Each drone motor stands on a flat seat, 120 mm square, on top of a rectangular arm 22 mm wide and 45 mm tall. Two side pieces join seat to arm, one on each side; please design that piece. We need 320 a year.

Datum: motor axis, at the arm's top face, x along the arm. M4 bolts cross the arm at x = -30, 0 and 30, 31 mm down. The motor's M5 screws come up through the seat at (±21.2, ±21.2). The seat also has 14 mm wide air slots on a 49 mm radius, from 15° to 45° off the arm's line on the +y side and mirrored in x; don't choke them. The pair carries 130 N of lift and 5.7 N m of motor torque. Allow for the arm's paint. Nothing may hang below the arm.

An angle section does this directly: one leg against the arm, the other under the seat. Stock 6063-T6 angle, 40 × 20 × 2 mm, needs only sawing to 80 mm and drilling in a jig, then tumbling and anodising.

The 40 mm leg ends 5 mm above the arm's underside. Three 4.5 mm holes take the cross bolts. The motor's torque puts about 5.7/0.06 = 95 N on the outer bolts, shared by the pair, which is little.

The 20 mm leg has two 5.5 mm holes, so that the motor's own screws clamp motor, seat and angle together and no extra fasteners are needed. They are placed for a 0.15 mm gap beside the bare arm, which takes its paint. 
The seat's air slots set the angle's length: 80 mm, centred on the motor axis. At the seat's full 120 mm, even with a 12 mm hole under each slot, only about 255 of the slot's 513 mm² would stay open. That is a sixth less than the two 14 mm inlets in the motor's base above it (308 mm²), and would choke the motor's air. At 80 mm, without such holes, about 370 mm² of each slot stay open, a fifth more than the inlets, and the cross bolts' holes keep 10 mm to the sawn ends.

The part in CadQuery (millimetres):

```python
"""Bracket cheek. The angle's heel lies on the x axis, and its short leg, which bears the seat, on z = 0.

Drawn upside down: z runs down from the arm's top face, and y outward from the face toward the arm, 11.15 mm from the motor axis.
"""

import math
import cadquery as cq

CLEAR = {3: 3.4, 4: 4.5, 5: 5.5, 6: 6.6}  # clearance holes, ISO 273
ARM_W = 22
ARM_H = 45
CHEEK_L = 80  # shorter than the seat, whose air slots open past its ends
CHEEK_H, CHEEK_W, CHEEK_T, CHEEK_PLAY = 40, 20, 2, 0.3  # the play takes the arm's powder; the cross bolts draw it shut
CROSS_PITCH, CROSS_Z = 30, 14
CROSS_XS = (-CROSS_PITCH, 0, CROSS_PITCH)
CHEEK_Y = (ARM_W + CHEEK_PLAY) / 2 + CHEEK_T
MOTOR_PCD = 60


def polar(r, angle):
    return r * math.cos(math.radians(angle)), r * math.sin(math.radians(angle))


def cheek_holes():
    """Mouth, direction and diameter: three for the cross bolts, and two for the motor's screws, which hold cheek, seat and motor together."""
    x, y = polar(MOTOR_PCD / 2, 45)
    return [*(((at, 0, ARM_H - CROSS_Z), (0, 1, 0), CLEAR[4]) for at in CROSS_XS),
            *(((side * x, y - CHEEK_Y + CHEEK_T, 0), (0, 0, 1), CLEAR[5]) for side in (-1, 1))]


cheek = (
    cq.Workplane("YZ")
    .polyline([(0, 0), (CHEEK_W, 0), (CHEEK_W, CHEEK_T), (CHEEK_T, CHEEK_T), (CHEEK_T, CHEEK_H), (0, CHEEK_H)])
    .close()
    .extrude(CHEEK_L / 2, both=True)
)
for at, along, d in cheek_holes():
    cheek = cheek.cut(cq.Workplane(cq.Plane(origin=at, normal=along)).circle(d / 2).extrude(CHEEK_T))

result = cheek
```
